Design one pin that serves three places in the switching mechanism of a circuit breaker.

- **Side plates:** two steel plates, 1.5 mm thick, with inner faces 34 mm apart and 3 mm holes. The pin must hold them together at that distance.
- **Outside the plates:** 0.8 mm is free on each side.
- **Place 1, latch pivot:** a 2.5 mm plate with a 4.1 mm bore turns at mid-span, between tubes of 4.2 mm bore. Cradle and catch load it with about 360 + 104 x cos 30° = 450 N.
- **Place 2, cradle pivot:** the same bore and thickness, about 290 N.
- **Place 3, handle stop:** two lever legs strike the pin 15.8 mm either side of the middle. With 120 N on the handle and the spring pull they press (120 x 66.5 + 220 x 5.3) / 15 = 610 N together. When the breaker trips, the cradle also swings against the middle of this pin and is stopped by it.
- **Life:** 8,000 operations, greased.
- **Volume:** 180,000 a year.

Of the steady loads, mid-span bending at the latch decides the material. Taken as a plain beam, the 4 mm body sees 450 x 34 / 4 / 6.28 = 609 MPa, which would bend mild steel for good. The latch and cradle also rub on it. So the pin is case hardened 16MnCr5, cold headed because it is a plain stepped shape needed in large numbers.

The cradle's blow on the stop pin is not in this sum. As a plain beam the pin takes up only 450 N x 0.142 mm / 2 = 32 N mm before it is stressed as highly as at the latch. So the stop pin must be checked for a lasting bend after repeated tripping of the first breakers.

- **Body:** 4 mm in diameter, which leaves 0.1 mm of play in the bores, and 34 mm long. Its shoulders set the distance between the plates.
- **Ends:** 3 mm tenons pass through the plates and are riveted, so they stay soft. At the handle stop each carries 305 N / 7.07 mm² = 43 MPa in shear.
- **Rivet heads:** 4.5 mm across and 0.6 mm high, inside the 0.8 mm available.

The latch, cradle and stop all use the same pin, so there is one part to make and none to mix up.

The model, in CadQuery:

```python
"""Frame pin."""

import cadquery as cq

PIN_D = 4
TENON_D = 3
HEAD_D = 4.5
HEAD_H = 0.6
SHEET_T = 1.5
FRAME_X = 17

result = cq.Workplane("XY").circle(PIN_D / 2).extrude(FRAME_X, both=True)

# a tenon and its head at each end
for end in (">Z", "<Z"):
    result = (
        result.faces(end).workplane().circle(TENON_D / 2).extrude(SHEET_T)
        .faces(end).workplane().circle(HEAD_D / 2).extrude(HEAD_H)
    )
```
